- Turns on a robot's shoulder axis and drives the upper arm through a link; also carries a counterweight.
- Datum: shoulder axis; x forward, z up, y left from the robot's middle (mm).
- Reducer output: face y −238, Ø300, twelve M16 on Ø230 in three groups, 14° apart; peak 13.5 kN m.
- Support bearing's spacer: face y −161, Ø212, twelve M10 on Ø184.
- Link pin: x −458, z 40. Link's plane y −95, eye 45 wide. Two taper bearings 50 × 90 × 21.75, outer faces 61.75 from that plane; seals 60 × 80 × 8; caps Ø124, each with four M6 on Ø108. Pull up to 60 kN.
- Counterweight, 122 kg: face x −562, 236 × 176 about y −288, z −92; four M16, 160 × 124 about y −304.
- Travel +15.5° to −120°. Buffers at radius 222, y −224, stop it 1.5° beyond; their faces stand 45 off the radial lines at 226.5° and −45°.
- 300 a year.

Five interfaces in different planes, with a pull of up to 60 kN, call for one stiff piece. Ductile iron takes the shocks, and sand casting forms hub, fork, dogs and pad together. A weldment would need many thick joints and stress relief.

The link runs between two fingers about 35 mm thick, so its pin is held on both sides and each ear takes half the pull. The ears are 126 mm across and 40 mm wide, which holds a bearing and its seal. A sharp edge at the mouth of the seals' Ø80 bores would shave the seals' rubber, so each begins with a 30° lead-in, 1 mm across and 1.73 mm deep. A 48 mm web carries on to the counterweight's 30 mm pad.

The reducer's output sits in a 6 mm deep recess that centres it. Each M16 passes on 13.5 / 0.115 / 12 = 9.8 kN by friction. The M10 screws go right through the hub, with heads sunk 11 mm so that the reducer covers them. Pockets save iron. Seats are milled from three sides.

The part in FreeCAD (millimetres):

```python
"""Crank."""

import math

import FreeCAD as App
import Part
from FreeCAD import Vector

FRONT, BACK, LEFT, RIGHT = Vector(1, 0, 0), Vector(-1, 0, 0), Vector(0, 1, 0), Vector(0, -1, 0)
UP, DOWN = Vector(0, 0, 1), Vector(0, 0, -1)
PITCH = {3: 0.5, 4: 0.7, 5: 0.8, 6: 1, 8: 1.25, 10: 1.5, 12: 1.75, 16: 2, 20: 2.5}
LEAD_IN = 0.8  # chamfer at the mouth of each seat
STEP_LEAD_IN = (1, 1.73)  # across and along the 30 degree chamfer that leads a seal or O-ring into a deeper step
LIP = 3  # the shoulder that a seal is pressed against
K6 = 0.02  # interference of bearings on their pins and in their seats
TOOLING_HOLE = 8.1  # holds the casting down on the table


def polar(radius, angle):
    return radius * math.cos(math.radians(angle)), radius * math.sin(math.radians(angle))


def pos(x=0, y=0, z=0):
    return App.Placement(Vector(x, y, z), App.Rotation())


def on(way, x=0, y=0, z=0):
    """A place on a face that looks that way: its z points out of the metal."""
    x_dir = LEFT if way in (FRONT, BACK) else FRONT
    return App.Placement(Vector(x, y, z), App.Rotation(x_dir, way.cross(x_dir), way, "ZXY"))


def side(way, point, y):
    """A place on a left or right face, at a point of the side view."""
    return on(way, point[0], y, point[1])


def ring(place, radius, angles):
    return [place * pos(*polar(radius, a)) for a in angles]


def grid(place, across, high):
    return [place * pos(i * across / 2, j * high / 2) for i in (-1, 1) for j in (-1, 1)]


def spaced(count, first=0):
    return [first + 360 * k / count for k in range(count)]


def outline(corners):
    """A face through corners (u, v) or (u, v, radius)."""
    points = [Vector(c[0], c[1], 0) for c in corners]
    if sum(a.cross(b).z for a, b in zip(points, points[1:] + points[:1])) < 0:
        return outline(corners[::-1])
    arcs = []
    for k, corner in enumerate(corners):
        tip = points[k]
        come, go = (tip - points[k - 1]).normalize(), (points[(k + 1) % len(points)] - tip).normalize()
        turn = math.atan2(come.cross(go).z, come.dot(go))
        inward = UP.cross(come + go).normalize()
        radius = corner[2] if len(corner) > 2 else 0
        leg, rise = radius * abs(math.tan(turn / 2)), math.copysign(radius / math.cos(turn / 2) - radius, turn)
        arcs.append((tip - come * leg, tip + inward * rise, tip + go * leg))
    edges = []
    for arc, following in zip(arcs, arcs[1:] + arcs[:1]):
        if arc[0] != arc[2]:
            edges.append(Part.Arc(*arc).toShape())
        edges.append(Part.LineSegment(arc[2], following[0]).toShape())
    return Part.Face(Part.Wire(edges))


def slab(face, place, thickness, edge=0):
    """A plate behind a place, with rounded edges."""
    plate = face.extrude(DOWN * thickness)
    if edge:
        rims = [e for e in plate.Edges if abs(e.CenterOfMass.z + thickness / 2) > thickness / 4]
        plate = plate.makeFillet(edge, rims)
    return plate.transformed(place.toMatrix())


def web(corners, y0, y1, edge=0):
    """A plate whose outline lies in the side view."""
    return slab(outline(corners), on(RIGHT, y=y0), y1 - y0, edge)


def oblong(u0, u1, v0, v1, radius):
    return [(u0, v0, radius), (u1, v0, radius), (u1, v1, radius), (u0, v1, radius)]


def boss(place, radius, length, edge=0):
    """A cylinder behind a place; small edges are chamfered, large ones rounded."""
    hub = Part.makeCylinder(radius, length, Vector(0, 0, -length))
    rims = [e for e in hub.Edges if isinstance(e.Curve, Part.Circle)]
    if edge > 6:
        hub = hub.makeFillet(edge, rims)
    elif edge:
        hub = hub.makeChamfer(0.6 * edge, rims)
    return hub.transformed(place.toMatrix())


def turned(profile):
    """A solid of revolution from the corners (r, z) of its half section."""
    points = [Vector(r, 0, z) for r, z in profile]
    return Part.Face(Part.makePolygon(points + points[:1])).revolve(Vector(0, 0, 0), UP, 360)


def drilled(places, d, depth, kind="drill"):
    """The metal that a pattern of holes takes away; kind: drill, tap or flat."""
    core, deep = d / 2, depth
    if kind == "tap":
        core = round(d - PITCH[d] + 0.01, 1) / 2
        deep = depth + 3 * PITCH[d]  # how deep the drill's full diameter goes
    point = 0 if kind == "flat" else core / math.tan(math.radians(59))
    profile = [(0, 0), (d / 2, 0), (d / 2, -depth), (core, -depth), (core, -deep), (0, -deep - point)]
    tool = turned(list(dict.fromkeys(profile)))
    return [tool.transformed(place.toMatrix()) for place in places]


def inner_mouths(steps):
    """The (diameter, depth) at which each deeper step of a seat begins, but for a mere lip."""
    return [(d, top) for (_, top), (d, depth) in zip(steps, steps[1:]) if depth - top > 2 * LIP]


def bored(place, steps):
    """The metal that a stepped bore with its lead-ins takes away; steps: the (diameter, depth) of each."""
    mouth = steps[0][0] / 2 + LEAD_IN
    profile, top = [(0, 1), (mouth + 1, 1)], LEAD_IN
    for d, depth in steps:
        if (d, top) in inner_mouths(steps):
            profile += [(d / 2 + STEP_LEAD_IN[0], -top), (d / 2, -top - STEP_LEAD_IN[1])]
        else:
            profile.append((d / 2, -top))
        profile.append((d / 2, -depth))
        top = depth
    return turned(profile + [(0, -top)]).transformed(place.toMatrix())


CRANK_PIN = polar(460, 175)  # from the shoulder axis
LINK_Y = -95
LIMITS = {"U": (-120, 15.5)}
FORK_OD, FORK_SEAL_OD, FORK_WALL, FORK_SEAT, FORK_RADIUS, FORK_SCREW, FORK_CIRCLE = 90, 80, 40, 28, 63, 6, 54
GAP = 4  # between the faces of two links
LINK_THICK = 44
LINK_FORK = LINK_THICK / 2 + GAP + FORK_WALL
LINK_EARS = [side(LEFT, CRANK_PIN, LINK_Y + LINK_FORK), side(RIGHT, CRANK_PIN, LINK_Y - LINK_FORK)]
FORK_STEPS = [(FORK_OD - K6, FORK_SEAT), (FORK_SEAL_OD, FORK_WALL - LIP), (FORK_SEAL_OD - 2 * LIP, FORK_WALL + 0.5)]
CAP_SCREWS = [p for ear in LINK_EARS for p in ring(ear, FORK_CIRCLE, spaced(4, 45))]

CARRIER_RIGHT = -238
RV_CARRIER = 150
RV_RECESS = 6
RV_CARRIER_CIRCLE, RV_CARRIER_ANGLES = 115, [gap + a for gap in spaced(3, 60) for a in (-21, -7, 7, 21)]
FOOT_BEARING_Y = -151
FOOT_BEARING_CIRCLE, FOOT_BEARING_ANGLES = 92, spaced(12, 15)  # the screws of the inner ring
SPACER_D, SPACER_THICK = 212, 10


def spot_faced(places, d, depth, kind, face, proud=6):
    """Holes in a cast face, and the flats round them."""
    return [([p * pos(0, 0, proud) for p in places], face, proud, "flat"), (places, d, depth, kind)]


OVERRUN = 1.5
STOP_RADIUS = 222
DOG_FACE = 45
STOP_BEARINGS = {1: 226.5, -1: -45}  # where a dog stands at its buffer when the crank has turned back (1) or forward (-1)


def stop_dogs(back, forward, y0, y1):
    """The dogs of a crank that may turn so many degrees each way."""
    tip = STOP_RADIUS + 20
    dogs = []
    for way, turn in ((1, back), (-1, forward)):
        dog = web([(150, way * DOG_FACE), (tip, way * DOG_FACE, 6), (tip, 0, 14), (140, -way * 55)], y0, y1, 3)
        dogs.append(dog.rotated(Vector(0, 0, 0), Vector(0, 1, 0), way * (turn + OVERRUN) - STOP_BEARINGS[way]))
    return dogs


CRANK_FACE = on(RIGHT, y=CARRIER_RIGHT)
WEIGHT_SEAT = on(BACK, -562, -288, -92)
WEIGHT_PAD, WEIGHT_PAD_THICK, WEIGHT_SCREWS = (236, 176), 30, (160, 124)
WEIGHT_HOLD_DOWNS = [pos(0, v) for v in (-66, 66)]
SPACER_FACE, CRANK_HUB, SPACER_COUNTERBORE = on(LEFT, y=FOOT_BEARING_Y - SPACER_THICK), 122, 11
SPACER_SCREWS = ring(CRANK_FACE, FOOT_BEARING_CIRCLE, FOOT_BEARING_ANGLES)
SPACER_COUNTERBORES = (SPACER_SCREWS, 20, SPACER_COUNTERBORE, "flat")
HUB_FACE = SPACER_FACE * pos(0, 0, 7)
CRANK_SEATS = [(CRANK_FACE * pos(0, 0, RV_RECESS), [(2 * RV_CARRIER, RV_RECESS)]),
               *[(ear, FORK_STEPS) for ear in LINK_EARS],
               (HUB_FACE, [(SPACER_D, 7)])]
TURNED_OVER = App.Placement(Vector(0, 0, 0), App.Rotation(Vector(1, 0, 0), 180))
CRANK_WEIGHT_SCREWS = [p * pos(0, 0, 1 - WEIGHT_PAD_THICK) * TURNED_OVER for p in grid(WEIGHT_SEAT * pos(-16, 0), *WEIGHT_SCREWS)]
CRANK_HOLES = [(ring(CRANK_FACE, RV_CARRIER_CIRCLE, RV_CARRIER_ANGLES), 16, 27, "tap"),
               (CAP_SCREWS, FORK_SCREW, 2 * FORK_SCREW + 3, "tap"),
               *spot_faced(CRANK_WEIGHT_SCREWS, 17.5, 34, "drill", 28),
               (SPACER_SCREWS, 11, SPACER_FACE.Base.y - CARRIER_RIGHT + 1),
               ([WEIGHT_SEAT * p * pos(0, 0, 3) for p in WEIGHT_HOLD_DOWNS], TOOLING_HOLE, 36),
               ([side(LEFT, p, y) for p, y in ((polar(178, 50), -193), (polar(178, -50), -193), ((-442, -140), -155))], TOOLING_HOLE, 52)]


def weight_pad(place, thickness):
    u, v = WEIGHT_PAD[0] / 2, WEIGHT_PAD[1] / 2
    return slab(outline(oblong(-u, u, -v, v, 14)), place, thickness)


def crank_skin():
    finger = [(CRANK_PIN[0], CRANK_PIN[1] + 58), (-400, 84, 60), (-292, -6, 40), (-185, -6, 12), (-185, -90, 20), (-330, -76, 100), (CRANK_PIN[0], CRANK_PIN[1] - 58)]
    left, right = (ear.Base.y for ear in LINK_EARS)
    crank = boss(CRANK_FACE * pos(0, 0, RV_RECESS), RV_CARRIER + 17, 20)
    pieces = [
        boss(CRANK_FACE, 192, 44, 8),
        boss(HUB_FACE, CRANK_HUB, 50, 2),
        *stop_dogs(LIMITS["U"][1], -LIMITS["U"][0], CARRIER_RIGHT + 1, -201),
        web([(-40, 150, 30), (-40, -160, 30), (-250, -96, 200), (-408, -72, 20), (-420, -170, 12), (-464, -170, 12), (-484, -156, 20), (-550, -168), (-550, -22), (-400, -30, 40), (-260, 36, 200)],
            -204, -156, 8),
        web(finger, left - FORK_WALL + 2, left - 3, 7),
        web(finger, right + 2, right + FORK_WALL - 2, 7),
        web(oblong(-296, -190, -72, -10, 10), right - 4, left - 12),
        web([(-400, 10), (-515, 20), (-545, -40, 10), (-520, -90, 30), (-380, -60, 10)], right + 3, right + 30, 6),
        *[boss(ear, FORK_RADIUS, FORK_WALL, 1.5) for ear in LINK_EARS],
        weight_pad(WEIGHT_SEAT, WEIGHT_PAD_THICK),
    ]
    for piece in pieces:
        crank = crank.fuse(piece)
    crank = crank.removeSplitter()
    pockets = [
        boss(SPACER_FACE * pos(0, 0, 20), 72, 60, 10),
        web([(-130, -45, 100), (-130, 40, 100), (-76, 112, 8), (-174, 58, 12), (-174, -94, 12), (-66, -128, 8)], -192, -140, 6),
        web([(-205, 28, 10), (-345, -36, 7), (-345, -54, 7), (-205, -76, 12)], -225, -192, 4),
        web([(-388, 44, 10), (-306, -26, 10), (-232, -26, 8), (-232, -64, 8), (-322, -56, 30), (-388, -26, 10)], left - 12, left + 20, 4),
    ]
    return crank.cut(pockets)


skin = crank_skin()
patterns = [*CRANK_HOLES, SPACER_COUNTERBORES]
tools = [tool for holes in patterns for tool in drilled(*holes)] + [bored(*seat) for seat in CRANK_SEATS]
casting = skin.cut(tools).removeSplitter()

result = casting
Part.show(result)
```
